Where a 35 kV cable's earthed screen is cut back, the field crowds at the cut edge. This part continues the screen and leads it outward to the connector's earthed housing. It forms the lower end of a push-on cable adapter.

Datum: the plane where its outside meets the adapter's sleeve, positive toward the conductor's end.

- **Sleeve:** insulating EPDM, moulded on to this part; 61 mm outside, 36.5 mm bore.
- **Cable:** insulation 38.5 to 45.2 mm across. The screen, slightly larger, is cut at -38 mm and continues below.
- **Housing:** earthed rubber bore of 60 mm from -17.5 to +15 mm, opening to 67 mm at -24.5. Cut-back errors shift the adapter 8 mm either way in it.

The greased adapter is pushed on by hand. The housing follows with up to 400 N and must not drive it down the cable. Duty is 21.1 kV to earth at 60 Hz, 150 kV impulse, -40 to +65 C, and possible flooding. Yearly need: 30,000.

This part must conduct, stretch over every cable in the range and bond to an EPDM sleeve. Carbon-loaded EPDM does all three; a soft grade, about 50 Shore A, lets it slide on by hand. It is injection moulded along its axis.

The 36.5 mm bore stretches by 5% on the smallest cable and 24% on the largest. From it the inner face leaves on a tangent, with a 50 mm radius, so the earthed surface has no sharp start. It flares toward 54 mm, where a 3 mm radius rounds its upper edge.

Outside, a 61 mm band runs from 0 to -20 mm. The housing's 60 mm bore touches 17.5 mm of it, and still 9.5 mm with the adapter 8 mm too far out. The mould parts at the band's lower end, so no seam crosses the band.

At -38 mm the bore steps out to 38.5 mm. The step butts on the cut screen, which stops the housing from pushing the adapter down. Below it a 25 mm tail grips the screen and takes its earth; its wall thins to 3 mm at the end.

The model, in FreeCAD:

```python
"""Stress cone."""

import math

import FreeCAD as App
import Part
from FreeCAD import Vector

ADAPTER_D = 61
BAND_SEAM_Z, BAND_SEAM = -20, 0.25
TAIL_ROOT_D, TAIL_ROOT_Z, TAIL_END_D, TAIL_END_Z = 47, -28, 44.5, -63
ADAPTER_BORE, TAIL_BORE = 36.5, 38.5  # for cable insulation of 38.5 to 45.2 and its screen
SCREEN_STEP = -38  # butts on the cut cable screen, so that the housing cannot push the adapter down the cable
FLARE_Z, FLARE_R, FLARE_BLEND = -20, 27, 50


def section(*corners):
    """A face in the XZ plane; a corner is (x, z), or (x, z, radius) if it is rounded."""
    points = [Vector(corner[0], 0, corner[1]) for corner in corners]
    arcs, ends = [], []
    for i, corner in enumerate(corners):
        point = points[i]
        if len(corner) == 2:
            arcs.append(None)
            ends.append((point, point))
            continue
        radius = corner[2]
        back = (points[i - 1] - point).normalize()
        ahead = (points[(i + 1) % len(points)] - point).normalize()
        inward = (back + ahead).normalize()
        half = back.getAngle(ahead) / 2
        length = radius / math.tan(half)
        start, end = point + back * length, point + ahead * length
        middle = point + inward * (radius / math.sin(half) - radius)
        arcs.append(Part.Arc(start, middle, end).toShape())
        ends.append((start, end))

    edges = []
    for i, arc in enumerate(arcs):
        if arc:
            edges.append(arc)
        edges.append(Part.LineSegment(ends[i][1], ends[(i + 1) % len(ends)][0]).toShape())
    return Part.Face(Part.Wire(edges))


def flare():
    """The corners of the bonded face between stress cone and sleeve, which leaves the bore on a tangent."""
    bore = ADAPTER_BORE / 2
    return (bore, SCREEN_STEP + 1), (bore, FLARE_Z, FLARE_BLEND), (FLARE_R, 0, 3), (ADAPTER_D / 2, 0)


r = ADAPTER_D / 2
seam = (r, BAND_SEAM_Z), (r - BAND_SEAM, BAND_SEAM_Z)
profile = section(*flare(), *seam, (r - BAND_SEAM, TAIL_ROOT_Z, 1.5), (TAIL_ROOT_D / 2, TAIL_ROOT_Z, 2.5),
                  (TAIL_END_D / 2, TAIL_END_Z, 1), (TAIL_BORE / 2, TAIL_END_Z, 1), (TAIL_BORE / 2, SCREEN_STEP))
cone = profile.revolve(Vector(0, 0, 0), Vector(0, 0, 1), 360)

result = cone
Part.show(result)
```
